Two equal bars tie the central spine of a prosthetic forearm to a strap on each side, and we need 1,000 of them a year. Taking the spine's mid-plane as datum, the spine is 10 mm thick with a 10 mm hole for the bar, and the straps' inner faces lie 28 mm to either side, with holes for M3 countersunk screws. In the worst hold, the spine pushes across one bar with 1.1 kN, shared equally by the two straps.

Each strap takes 550 N at 23 mm from the spine's face. That is 12.7 N m of bending in the bar. At 9.96 mm diameter the section modulus is 97 mm³, so the stress is 130 MPa, comfortable for 7075.

The diameter leaves 0.04 mm in the spine's hole for retaining compound. A collar 11.5 mm across and 3 mm long stops against one face of the spine. It sets both ends at 28 mm without a jig while the bond cures.

The bar is 56 mm long and turned from a sawn length. Both ends are tapped M3, 8 mm deep, so the straps screw straight on, and the end faces set the distance between them.

CAD program (CadQuery, mm):

```python
"""Cross bar."""

import cadquery as cq

PITCH = {2: 0.4, 2.5: 0.45, 3: 0.5}
RUN = 0.04
EDGE = 0.3  # lead-in and edge break
TAP_ROOM = 3
END_THREAD = 8
STRAP_IN = 28
CROSS_BAR_D = 10
CROSS_BAR_COLLAR = (11.5, 3)
SPINE_T = 10


def blind(d, depth, pilot, deeper):
    """A hole down from z = 0, over its pilot hole and the drill's point."""
    floor = -depth - deeper
    return (
        cq.Workplane("XZ")
        .polyline([
            (0, 0.5),
            (d / 2, 0.5),
            (d / 2, -depth),
            (pilot / 2, -depth),
            (pilot / 2, floor),
            (0, floor - 0.3 * pilot),
        ])
        .close()
        .revolve(360, (0, 0), (0, 1))
    )


def tapped(d, depth):
    return blind(d, depth, d - PITCH[d], TAP_ROOM * PITCH[d])


BAR_SEAT = CROSS_BAR_D - RUN

collar = (
    cq.Workplane("XY", origin=(0, 0, SPINE_T / 2))
    .circle(CROSS_BAR_COLLAR[0] / 2)
    .extrude(CROSS_BAR_COLLAR[1])
)
end_hole = tapped(3, END_THREAD).translate((0, 0, STRAP_IN))

bar = (
    cq.Workplane("XY")
    .circle(BAR_SEAT / 2)
    .extrude(STRAP_IN, both=True)
    .edges("<Z or >Z")
    .chamfer(EDGE)
    .union(collar)
    .cut(end_hole)
    .cut(end_hole.mirror("XY"))
)

result = bar
```
